The electrical bay of a benchtop oven is closed on the left by a removable panel. It comes off for service of relay and gas lines, and no screw may show from the side.

Positions from the cabinet's lower left front corner, y back and z up; the panel is flush with the outside, x 0.

- Fixed edges round it: z 21 below, z 459 above, and a front post that ends at y 9.
- A separate tongue on the panel's inner face hooks 6 mm behind the post. To engage it, the panel goes in 7 mm too far back and is then pushed forward.
- The rear frame's face is at y 399, with M4 nuts at x 12, z 60, 240 and 420. Its side return begins at y 375, x 1. The cabinet ends at y 400.
- Mains parts lie behind it, so it must need a tool to open, and must be earthed to the rear frame through its screws.
- Make 1,000 a year.

Screws at the back and a hook at the front keep the visible side clean. The panel is 1 mm DC01, cut by laser, folded and powder coated. It measures 437 mm high and leaves a seam of 0.5 mm at top, bottom and front.

At the rear it turns 20 mm round the cabinet's corner and lies on the rear frame. Three holes of 5.5 mm there take M4 screws, with 0.75 mm of play all round, so that the seams can be evened out before tightening. Under each head goes a toothed washer, 8 mm across, which bites through the coat and earths the panel; a plain washer would not.

Lips 10 mm deep along top and bottom stiffen the sheet, which is otherwise flat over 390 mm. They end at y 363. When the panel goes in 7 mm too far back they reach y 370, still 5 mm short of the rear frame's return. Lips of full length would strike it. Behind them the sheet runs on flat over the return, with small reliefs where the lips stop.

The model, in CadQuery:

```python
"""Left panel."""

import cadquery as cq

SKIN = 1
BEND_R = 1
RELIEF = 1
CLEAR = {3: 3.4, 4: 4.5, 5: 5.5, 6: 6.6, 8: 9}  # clearance holes
DEPTH = 400
HEIGHT = 480
STRIP, POST, SEAM = 21, 9, 0.5  # what shows of shell, base and front frame round the left panel
FLANGE, LIP = 24, 10
REAR_Y = DEPTH - SKIN  # outer face of the rear frame
LIP_END = REAR_Y - FLANGE - 2 * RELIEF
PANEL_WRAP = 20
PANEL_SCREWS = [(12, HEIGHT / 2 + z) for z in (-180, 0, 180)]


def block(xs, ys, zs):
    return cq.Workplane("XY", origin=(xs[0], ys[0], zs[0])).box(
        xs[1] - xs[0], ys[1] - ys[0], zs[1] - zs[0], centered=False
    )


FRAME_EDGE = SKIN + BEND_R + SEAM  # how far the relief slits reach in from the upper and lower edges, past the lips' bends

low, high, lip_end = STRIP + SEAM, HEIGHT - STRIP - SEAM, LIP_END - LIP

skin = (
    block((0, LIP), (POST + SEAM, lip_end), (low, high))
    .edges("|Y and <X")
    .fillet(BEND_R + SKIN)
    .cut(
        block((SKIN, LIP), (POST + SEAM, lip_end), (low + SKIN, high - SKIN))
        .edges("|Y and <X")
        .fillet(BEND_R)
    )
)

bridge = block((0, SKIN), (lip_end, lip_end + RELIEF), (low + FRAME_EDGE, high - FRAME_EDGE))

wrap = (
    block((0, PANEL_WRAP), (lip_end + RELIEF, DEPTH), (low, high))
    .edges("|Z and <X and >Y")
    .fillet(BEND_R + SKIN)
    .cut(
        block((SKIN, PANEL_WRAP), (lip_end + RELIEF, REAR_Y), (low, high))
        .edges("|Z and <X and >Y")
        .fillet(BEND_R)
    )
)

screw_holes = (
    cq.Workplane("XZ", origin=(0, DEPTH, 0))
    .pushPoints(PANEL_SCREWS)
    .circle(CLEAR[5] / 2)
    .extrude(SKIN)
)

result = skin.union(bridge).union(wrap).cut(screw_holes)
```
